- Outer segment of a drone's left wing, between the middle segment at x = 444 mm from the centre line and the tip at x = 579.
- y aft from the nose, z up from the wing's chord plane. Section Eppler 205, chord y = 292 to 472 inboard, 301 to 459 outboard.
- One spar, a 6/4 mm carbon tube, lies loose at (y, z) = (350, 4.5) over the whole length.
- The middle segment offers a 3.2 hole at (319, 3.5), through its 0.9 end rib; behind that it is hollow.
- The tip is located by 2 × 6 dowels at (317, 2.5) and (398, 3).
- Aileron: hinge from y = 421 at x = 444 to 412 at x = 555, z = 3, where it ends; ±20°. One leaf, 20 × 20 × 0.3, at x = 526.
- A servo's arm, 20 long, swings just inside the inner end, about (383, 4.6).
- Two thin wires run out to a light in the tip.
- In a 4 g turn: 15 N of lift with the tip, 1.6 N m at the inner end. 100 a year.

At the inner end the spar alone would see 1.6 N m, about 94 MPa, which a carbon tube bears easily. The shell can therefore be light: foamed PLA with a 0.8 mm skin on upright webs at y = 319, 350 and 391.

It prints standing on its outer rib. The other end has a 2.4 mm land, because a 0.8 mm edge is a poor glue joint.

A printed pin, 3 mm in diameter and 3 long, enters the neighbour's hole. Together with the spar it fixes the segment's angle. Its root tapers into the front web, so it needs no support.

The aileron's cove stops 1 mm past its end, and a slope closes the space there. One web holds the hinge leaf. The inner end is cut out for the servo's arm, and the outer rib has two slots, 20 × 8 mm, of which the front one lets the light's wires pass.

The model, in build123d:

```python
"""Wing 3 left."""

import math
from bisect import bisect
from functools import cache
from build123d import *

SKIN = 0.8
RIB = 0.9
EDGE = 0.8
PLAY, GLUE, GAP = 0.15, 0.1, 1.0  # a side: sliding fits, glue lines, round the control surfaces
LEAD_IN = 0.4
DOWEL, DOWEL_HOLE, DOWEL_BOSS, SPIGOT_D, LAND = (2, 6), 2.1, 4.6, 3, 2.4  # dowels and printed pins that locate glued joints; width of the glue land at a skin's open end
ROOT_X = 150
BOOM_X = 307
SEAM_X = 444
TIP_X = 579
ROOT_LE, ROOT_TE, TIP_LE, TIP_TE = 273, 501, 301, 459
WING_FOIL = {1: (0.16, 0.29, 0.14, 0.17), -1: (-0.096, -0.04, -0.042, -0.047)}  # Eppler 205, shape weights above and below
PLATE = 2  # each root plate
OUTER_SPAR = (350, 4.5, 6, TIP_X - ROOT_X - PLATE)
FRONT_WEB = 319
REAR_WEB = 391
SEAM_PIN = (FRONT_WEB, 3.5)
TIP_DOWELS = ((317, 2.5), (398, 3))
WAYS, WAY_Z, WAY_SIZE = (333.5, 377), 4, (20, 8)  # cable ways through the ribs
AILERON_END, AILERON_Y, HINGE_Z, AILERON_HORN_X = 555, (432, 412), 3, 448.5
AILERON_LEAVES = (-112, -42, 78)  # along the hinge from the horn
AILERON_SERVO = (-38, 1.6)
LEAF = (20, 20, 0.3)
LEAF_SLOT = 0.6
SEAMS = (181, 293, 368, 491)
POD_END = 615
NOSE_Z, TUBE_Z = -20, -13  # heights of the camera and of the tail tube
FRONT_OUTLINE = [(0, -2), (9, 0), (23, 12), (38, 36), (55, 78), (66, 132), (76, 184), (91, 231), (108, 255), (128, 268), (ROOT_X, ROOT_LE), (175, 274.6), (210, 276.9)]
REAR_OUTLINE = [(0, 629), (6, 625), (12, POD_END), (22, 594), (36, 571), (53, 549), (74, 530), (100, 515), (126, 505), (ROOT_X, ROOT_TE), (175, 498.6), (210, 495.1)]
CROWN = [(-2, NOSE_Z), (14, 1), (44, 17), (78, 28), (160, 43), (260, 50), (360, 46), (440, 36), (520, 20), (POD_END, TUBE_Z + 12)]  # y, z
KEEL = [(-2, NOSE_Z), (14, -40), (44, -55), (78, -64), (160, -74), (260, -77), (360, -74), (440, -66), (520, -50), (POD_END, TUBE_Z - 12)]  # y, z
FULLNESS = {1: (2, 3.4), -1: (2.6, 3.6)}  # how back and belly fall away to the wing root
ROUNDING = (110, 30)  # the lengths over which they round off toward the front and the rear outline
KEEL_BAND = 7
FORMER_DOWELS = {SEAMS[1]: ((28, 38), (120, 2)), SEAMS[3]: ((25, -35), (85, 0))}  # x, z
KEEL_DOWELS, PLATE_DOWELS = ((130, -1), (303, 1), (420, -1)), ((302, 1), (440, 3))  # across the centre seam: y, back or belly; in the root plates: y, z
SERVO_W = 12
SERVO_LUGS = (-10.25, 21.75)
SERVO_DEPTH = 16
ARM = (10.8, 12.3)
TAIL_SEAM = 258
TAIL_DOWELS = (933.5, 955)  # between panel and tip
SUB = Mode.SUBTRACT
SIDES = (1, -1)
ALL = (-1200, 1200)


def curve(xs, ys):
    """The natural cubic spline through a table."""
    n, h = len(xs), [b - a for a, b in zip(xs, xs[1:])]
    c, d, m = [0.0] * n, [0.0] * n, [0.0] * n
    for i in range(1, n - 1):
        pivot = 2 * (h[i - 1] + h[i]) - h[i - 1] * c[i - 1]
        c[i] = h[i] / pivot
        d[i] = (6 * ((ys[i + 1] - ys[i]) / h[i] - (ys[i] - ys[i - 1]) / h[i - 1]) - h[i - 1] * d[i - 1]) / pivot
    for i in range(n - 2, 0, -1):
        m[i] = d[i] - c[i] * m[i + 1]

    def value(x):
        i = min(max(bisect(xs, x) - 1, 0), n - 2)
        b = (x - xs[i]) / h[i]
        a = 1 - b
        return a * ys[i] + b * ys[i + 1] + ((a**3 - a) * m[i] + (b**3 - b) * m[i + 1]) * h[i] ** 2 / 6

    return value


def solve(f, lo, hi):
    """Where f changes its sign between lo and hi."""
    rising = f(hi) > f(lo)
    for _ in range(48):
        mid = (lo + hi) / 2
        lo, hi = (lo, mid) if (f(mid) > 0) == rising else (mid, hi)
    return (lo + hi) / 2


def steps(a, b, n):
    return [a + (b - a) * k / n for k in range(n + 1)]


def outline(points):
    """y over x along a half outline that is square to the centre line."""
    both = [(-x, y) for x, y in points[:0:-1]] + points
    run = [0.0]
    for a, b in zip(both, both[1:]):
        run.append(run[-1] + math.dist(a, b))
    x_of, y_of = (curve(run, values) for values in zip(*both))
    return cache(lambda x: y_of(solve(lambda t: x_of(t) - abs(x), run[len(points) - 1], run[-1])))


pod_front, pod_rear = outline(FRONT_OUTLINE), outline(REAR_OUTLINE)
PROFILE = {side: curve([math.sqrt(y - rows[0][0]) for y, _ in rows], [z for _, z in rows]) for side, rows in ((1, CROWN), (-1, KEEL))}


def weigh(weights, f):
    return sum(w * math.comb(3, i) * f**i * (1 - f) ** (3 - i) for i, w in enumerate(weights))


def foil(weights, f):
    """Height of an aerofoil of chord 1 at the fraction f of its chord."""
    return math.sqrt(f) * (1 - f) * weigh(weights, f)


def pod_z(x, y, side):
    """The pod's back (1) or belly (-1): crown or keel blended into the wing's root section, and rounded off toward the outline."""
    chord, (front, rear) = ROOT_TE - ROOT_LE, ROUNDING
    fore, aft = max(ROOT_LE - y, 0) / (ROOT_LE - CROWN[0][0]), max(y - ROOT_TE, 0) / (POD_END - ROOT_TE)
    mid = NOSE_Z * fore**1.6 + TUBE_Z * aft**1.6
    taper = 1 - 0.5 * math.sin(aft * math.pi / 2) ** 2  # the sharp trailing edge turns into a round cone

    def rounded(at):
        ahead, behind = max(y - pod_front(at), 0), max(pod_rear(at) - y, 0)
        return math.sqrt(ahead / (ahead + front)) * (behind / (behind + rear)) ** taper

    f = (y - ROOT_LE) / chord
    on = min(max(f, 0), 1)
    f = on + 0.06 * math.tanh((f - on) / 0.06)
    wing = weigh(WING_FOIL[side], f) * math.sqrt(f + front / chord) * ((1 - f) * chord + rear)
    body = (PROFILE[side](math.sqrt(y - CROWN[0][0])) - mid - side * on * EDGE / 2) / rounded(0)
    power, fall = FULLNESS[side]
    swell = max(1 - abs(x / ROOT_X) ** power, 0) ** fall
    return mid + rounded(x) * (wing + (body - wing) * swell) + side * on * EDGE / 2


def foil_cut(weights, shape, x):
    """Points on a wing's section at x; shape gives leading edge, trailing edge, rise and a factor on the thickness."""
    def point(u, side, shift=0.0):
        le, te, rise, thick = shape(x + shift)
        return Vector(x + shift, le + (te - le) * u * u, rise + thick * (te - le) * foil(weights[side], u * u) + side * u * u * EDGE / 2)
    return point


def inside(point, u, side, wall):
    """The point of a section's plane that lies wall under the skin."""
    if not wall:
        return point(u, side)
    e, run = 1e-3, point(1, 1) - point(0, 1)
    along = point(min(u + e, 1), side) - point(max(u - e, 0), side)
    normal = along.cross(point(u, side, 0.01) - point(u, side)).normalized()
    flat = Vector(run.X, run.Y, 0).normalized()
    inward = (flat * along.Z - Vector(0, 0, along.dot(flat))).normalized() * side
    return point(u, side) + inward * wall / abs(inward.dot(normal))


def spline(points, closed=False):
    return Edge.make_spline(points, periodic=closed, parameters=[float(k) for k in range(len(points) + closed)])


def section(point, wall=0.0, n=14):
    """The outline of a skin, or of the room inside it, which ends where it gets narrower than EDGE."""
    room = lambda u: inside(point, u, 1, wall).Z - inside(point, u, -1, wall).Z - EDGE
    lo = solve(room, 0.002, 0.5) if wall and room(0.002) < 0 else 0.002 if wall else 0
    hi = solve(room, 0.5, 1) if wall and room(1) < 0 else 1
    top, low = ([inside(point, u, side, wall) for u in steps(lo, hi, n)] for side in SIDES)
    if (top[0] - low[0]).length < EDGE * 0.4:
        return Wire([spline(top[:0:-1] + low), Edge.make_line(low[-1], top[-1])])
    return Wire([spline(top[::-1]), Edge.make_line(top[0], low[0]), spline(low), Edge.make_line(low[-1], top[-1])])


def wing_shape(x):
    t = (x - ROOT_X) / (TIP_X - ROOT_X)
    return ROOT_LE + (TIP_LE - ROOT_LE) * t, ROOT_TE + (TIP_TE - ROOT_TE) * t, 0, 1


def wing_skin(x0, x1, wall=0.0):
    return Solid.make_loft([section(foil_cut(WING_FOIL, wing_shape, x), wall) for x in (x0, x1)], ruled=True)


def block(x, y, z):
    """A box between two limits on each axis."""
    return Solid.make_box(*(abs(b - a) for a, b in (x, y, z)), Plane((min(x), min(y), min(z))))


def about(middle, size):
    return middle - size / 2, middle + size / 2


def grown(limits, by):
    return limits[0] - by, limits[1] + by


def rod(a, b, d):
    return Solid.make_cylinder(d / 2, (Vector(b) - Vector(a)).length, Plane(a, z_dir=Vector(b) - Vector(a)))


def peg(d, z, x=0.0, y=0.0):
    return rod((x, y, z[0]), (x, y, z[1]), d)


def cone(a, b, d_a, d_b):
    return Solid.make_cone(d_a / 2, d_b / 2, (Vector(b) - Vector(a)).length, Plane(a, z_dir=Vector(b) - Vector(a)))


def prism(plane, points, limits):
    return Solid.extrude(Face(plane.offset(limits[0]) * Wire.make_polygon(points)), plane.z_dir * (limits[1] - limits[0]))


def ramp(x, z, way, y=ALL, angle=57):
    """What lies past a slope through x, z, toward X or against it. It ends a room so that it prints without support."""
    return Pos(x, 0, z) * Rot(0, -angle * way, 0) * block((0, 60 * way), y, (-60, 60))


def symmetric(points):
    return points + [(-x, y) for x, y in points[::-1] if x]


def facing(origin, x_dir, z_dir):
    return Plane(origin, x_dir=x_dir, z_dir=z_dir).location


def along_span(place, x):
    """A frame at x on the spanwise line through place's y and z, with Z along it."""
    return facing((x, place[0], place[1]), (0, 1, 0), (1, 0, 0))


def dowel_holes(*joints):
    return [place * peg(DOWEL_HOLE, about(0, DOWEL[1] + 1)) for joint in joints for place in DOWELS[joint]]


def dowel_bosses(*joints):
    return [place * peg(DOWEL_BOSS, about(0, DOWEL[1])) for joint in joints for place in DOWELS[joint]]


def spigot(d, z):
    """A printed pin along Z, with a lead-in at its end."""
    return peg(d, (z[0], z[1] - 2 * LEAD_IN)) + cone((0, 0, z[1] - 2 * LEAD_IN), (0, 0, z[1]), d, d - 2 * LEAD_IN)


def hinge_line(x0, x1, ys, x, z):
    """A frame at x on a hinge that runs from x0 to x1: X along it, Y aft."""
    return Pos(x, ys[0] + (ys[1] - ys[0]) * (x - x0) / (x1 - x0), z) * Rot(0, 0, math.degrees(math.atan2(ys[1] - ys[0], x1 - x0)))


ARM_MID = sum(ARM) / 2
AILERON = hinge_line(BOOM_X, AILERON_END, AILERON_Y, AILERON_HORN_X, HINGE_Z)
DOWELS = {  # the middle of each on the left side, Z along it
    **{y: [facing((x, y, z), (1, 0, 0), (0, 1, 0)) for x, z in places] for y, places in FORMER_DOWELS.items()},
    "keel": [along_span((y, pod_z(0, y, side) - side * (KEEL_BAND - 3)), 0) for y, side in KEEL_DOWELS],
    "plate": [along_span(place, ROOT_X - PLAY - DOWEL[1] / 2) for place in PLATE_DOWELS],
    "tip": [along_span(place, TIP_X) for place in TIP_DOWELS],
    "tail": [along_span((y, 0), TAIL_SEAM) for y in TAIL_DOWELS],
}


def spar_hole(spar, x, grow=0.0):
    y, z, d, _ = spar
    return rod((x[0], y, z), (x[1], y, z), d + 2 * (PLAY + grow))


def cable_ways(x):
    with BuildPart() as ways:
        with BuildSketch(Plane.YZ.offset(x[0])):
            with Locations(*[(y, WAY_Z) for y in WAYS]):
                SlotOverall(*WAY_SIZE)
        extrude(amount=x[1] - x[0])
    return ways.part


def behind(hinge, span, margin):
    """What lies behind a hinge line, for the cove of the fixed part."""
    return (hinge * block((-400, 400), (-GAP / 2 - margin, 200), (-30, 30))) & block(span, ALL, ALL)


def leaf_pads(hinge, places, way, wall=SKIN):
    """Webs with sloping ends that hold the leaves' slots."""
    half, deep = LEAF[0] / 2 + 1.3, LEAF[1] / 2 + 1.3
    return [hinge * Pos(x, 0, 0) * prism(Plane.XY, symmetric([(half + deep, 0), (half, way * deep)]), about(0, LEAF_SLOT + 2 * wall)) for x in places]


def leaf_slots(hinge, places):
    return [hinge * block(about(x, LEAF[0] + 0.8), about(0, LEAF[1] + 0.6), about(0, LEAF_SLOT)) for x in places]


def collar(weights, shape, x, way):
    """Thickens a skin to a glue land at its open end x; the skin lies toward way."""
    with BuildPart() as lining:
        add(block((x - 1.5 * way, x + 4.3 * way), ALL, ALL))
        add(Solid.make_loft([section(foil_cut(weights, shape, x + step * way), wall) for step, wall in ((-2, LAND), (1, LAND), (4.5, SKIN / 2))], ruled=True), mode=SUB)
    return lining.part


def servo_pocket():
    """The room of an aileron servo, open below, and pointed to print without support."""
    (y0, y1), floor = grown([AILERON_SERVO[0] - y for y in SERVO_LUGS[::-1]], GLUE), -ARM_MID - SERVO_DEPTH - PLAY
    corners = [(4, y0), (4, y1), (floor + 2, y1), (floor - 12.5, y1 - 14.5), (floor - 12.5, y0 + 14.5), (floor + 2, y0)]
    return AILERON * prism(Plane.XY, corners, (-12, AILERON_SERVO[1] + SERVO_W / 2 + GLUE))


def spar_sleeve(spar, x0, x1, wall):
    """A spar's hole or sleeve. The outer spar's runs right through; one whose spar ends before x1 closes in a point."""
    (y, z, d, length), end = spar, x1 if spar is OUTER_SPAR else min(x1, spar[3] / 2 + PLAY + 2 * wall)
    with BuildPart() as sleeve:
        add(spar_hole(spar, (x0, end), wall))
        if end < x1:
            add(cone((end, y, z), (end + d + 2 * wall, y, z), d + 2 * (PLAY + wall), 0.2))
    return sleeve.part


def wing_segment(span, bed, spars, webs, linings, cuts):
    """A skin on upright webs and spar sleeves, with a rib at the end that it is printed on and a glue land at the other."""
    reach = grown(span, 2)
    with BuildPart() as room:
        add(wing_skin(*((span[0] + RIB, span[1] + 1) if bed == 0 else (span[0] - 1, span[1] - RIB)), SKIN))
        add([block(reach, about(y, SKIN), (-30, 30)) for y in (*webs, *(spar[0] for spar in spars))], mode=SUB)
        add([spar_sleeve(spar, *reach, SKIN) for spar in spars], mode=SUB)
        for lining in (collar(WING_FOIL, wing_shape, span[1 - bed], 1 if bed else -1), *linings):
            add(lining, mode=SUB)
    with BuildPart() as segment:
        add(wing_skin(*span))
        add(room.part, mode=SUB)
        add([spar_sleeve(spar, *reach, 0) for spar in spars], mode=SUB)
        for cut in cuts:
            add(cut, mode=SUB)
    return segment.part


def aileron_bay(span):
    """Linings and cuts for the aileron's cove, its leaves and its servo."""
    leaves = [x for x in AILERON_LEAVES if span[0] < AILERON_HORN_X + x < span[1]]
    cove = (BOOM_X - 5, AILERON_END + GAP)
    return [behind(AILERON, grown(cove, RIB), SKIN), *leaf_pads(AILERON, leaves, -1)], [behind(AILERON, cove, 0), *leaf_slots(AILERON, leaves), servo_pocket(), cable_ways(about(span[1], 2 * RIB + 0.4))]


@cache
def make_wing_3_left():
    linings, cuts = aileron_bay(span := (SEAM_X, TIP_X))
    with BuildPart() as wing:
        add(wing_segment(span, 1, (OUTER_SPAR,), (FRONT_WEB, REAR_WEB), [*linings, *dowel_bosses("tip"), ramp(AILERON_END + GAP + RIB, -2.5, -1) & behind(AILERON, span, SKIN)], [*cuts, *dowel_holes("tip")]))
        with Locations(along_span(SEAM_PIN, SEAM_X) * Rot(180, 0, 0)):  # with the outer spar it locates this on wing 2
            add([spigot(SPIGOT_D, (-2, 3)), cone((0, 0, -2), (0, 0, -5), SPIGOT_D, SKIN / 2)])
    return wing.part


result = make_wing_3_left()
```
